Three live copper bars run up from a switchboard's breaker spaces to the feed above. A wall parts the two areas and carries the hinged cover over the feed. Distances count forward from the mounting pan, up from the wall's lower face, and sideways from the centre line.

- Pan threads: M5, 37 mm up, at ±125 and ±180.
- The bars pass through, 64 mm wide, 22 to 91 mm forward. Earthed metal keeps 25.4 mm away; an insulating sheet, riveted at ±88, 24 mm forward, fills the opening.
- A plastic hood stands above, within ±101, from 4 mm up.
- The cover weighs 2 kg, spans ±276, and its back lies 174.5 mm forward. Two friction hinges, holding 3 N m together, lie on the lower face with M4 screws at ±200 and ±250, 161 mm forward.
- A strip over the bars is screwed on from above, M5 at ±66, 117 mm forward.
- Side plates need M5 threads at ±296, 13 mm up, 176 mm forward.
- Build rate: 2,000 a year.

This wall has to let the bars through yet stay stiff enough for a hinged cover. It is 1.5 mm cold-rolled steel, laser cut, folded and powder coated.

The window is 116 mm wide and reaches 117 mm forward, so steel stays 26 mm from the bars. In front of it the sheet runs on from side to side, and that band takes the hinges. Four 5.4 mm holes there hold pressed-in M4 nuts, since 1.5 mm of sheet is too thin to thread.

Two feet, each 95 mm wide, start 105 mm from the centre line and so clear the plastic hood by 4 mm.

The front edge stops 170.5 mm from the pan, 4 mm behind the shut cover. A lip along the whole front would lie where the cover shuts. Only two ears, 18 mm wide and outside the cover, turn up at 176 mm. They carry pressed-in M5 nuts for the side plates, which a fitter then frees from the front.

The model, in OpenSCAD:

```openscad
// Head barrier, lying on its back: x runs sideways from the centre line, y up from the wall's lower face, z forward from the pan.

$fn = 96;

THIN = 1.5;
THIN_BEND = 2 * THIN;
CLEAR = 5.5;
RIVET_HOLE = 4.2;
CLINCH_HOLE = 6.4;  // M5
SMALL_CLINCH_HOLE = 5.4;  // M4
FRONT = 176;  // front face of cover and ears
BARRIER_W = 569;
LEDGE_LIP = 28;
FOOT = 46;
FOOT_XS = [105, 200];
FOOT_SCREW_XS = [-180, -125, 125, 180];
FOOT_SCREW = 37;
STRIP_FRONT = 129;
TAB_SCREW = 12;
TAB_SCREWS = [for (s = [-1, 1]) [s * 66, STRIP_FRONT - TAB_SCREW]];
BARRIER_WINDOW = [58, 117];  // half its width, and its height: 26 from the bars
// the ears take the side plates' screws from the front
EAR_XS = [287, 305];
EAR_LOW = 140;
EAR_SCREW = [296, 13];
FLAP_X = 225;
FLAP_KNUCKLE = 6;
FLAP_SCREWS = 50;  // apart
FLAP_SCREW = 10.5;  // from the pin
FLAP_SCREW_XS = [for (s = [-1, 1], dx = [-1, 1]) s * FLAP_X + dx * FLAP_SCREWS / 2];
FLAP_FRONT = FRONT - THIN - FLAP_KNUCKLE / 2;
FEED_RIVETS = [[-88, 24], [88, 24]];

eps = 0.01;

// A rectangle from the origin, its corner there rounded.
module rounded_corner(a, b, r) {
    hull() {
        translate([r, r]) circle(r);
        translate([r, 0]) square([a - r, b]);
        translate([0, r]) square([a, b - r]);
    }
}

// Section of a sheet folded at the origin, with legs a along x and b along y.
module folded(a, b) {
    difference() {
        rounded_corner(a, b, THIN_BEND);
        translate([THIN, THIN]) rounded_corner(a, b, THIN);
    }
}

// A rectangle between its edges.
module span(x0, x1, y0, y1) {
    translate([x0, y0]) square([x1 - x0, y1 - y0]);
}

module spots(places, d) {
    for (p = places) translate(p) circle(d = d);
}

// Stands an outline up as the wall's sheet, longer by extra on both faces.
module upright(extra = 0) {
    translate([0, THIN + extra, 0])
        rotate([90, 0, 0])
            linear_extrude(THIN + 2 * extra) children();
}

// Runs a section in y and z along x.
module along_x(xs) {
    translate([xs[0], 0, 0])
        rotate([90, 0, 90])
            linear_extrude(xs[1] - xs[0]) children();
}

// Two feet, a window round the bars, and holes for the centre strip and an insulating sheet.
module barrier_wall(top) {
    difference() {
        union() {
            upright() {
                span(-BARRIER_W / 2, BARRIER_W / 2, THIN_BEND + 1, top);
                span(-EAR_XS[1], EAR_XS[1], EAR_LOW, top);
            }
            for (s = [0, 1]) mirror([s, 0, 0])
                along_x(FOOT_XS) folded(FOOT, FOOT);
        }
        upright(eps) {
            span(-BARRIER_WINDOW[0], BARRIER_WINDOW[0], 0, BARRIER_WINDOW[1]);
            spots(TAB_SCREWS, CLEAR);
            spots(FEED_RIVETS, RIVET_HOLE);
        }
        translate([0, 0, -eps])
            linear_extrude(THIN + 2 * eps)
                spots([for (x = FOOT_SCREW_XS) [x, FOOT_SCREW]], CLEAR);
    }
}

module barrier_lip() {
    translate([0, FRONT]) mirror([0, 1]) folded(LEDGE_LIP, FRONT - EAR_LOW);
}

module barrier() {
    difference() {
        union() {
            barrier_wall(FLAP_FRONT - 1);
            for (s = [0, 1]) mirror([s, 0, 0])
                along_x(EAR_XS) barrier_lip();
        }
        translate([0, 0, FRONT - THIN - eps])
            linear_extrude(THIN + 2 * eps)
                spots([for (s = [-1, 1]) [s * EAR_SCREW[0], EAR_SCREW[1]]], CLINCH_HOLE);
        upright(eps)
            spots([for (x = FLAP_SCREW_XS) [x, FLAP_FRONT - FLAP_SCREW]], SMALL_CLINCH_HOLE);
    }
}

barrier();
```
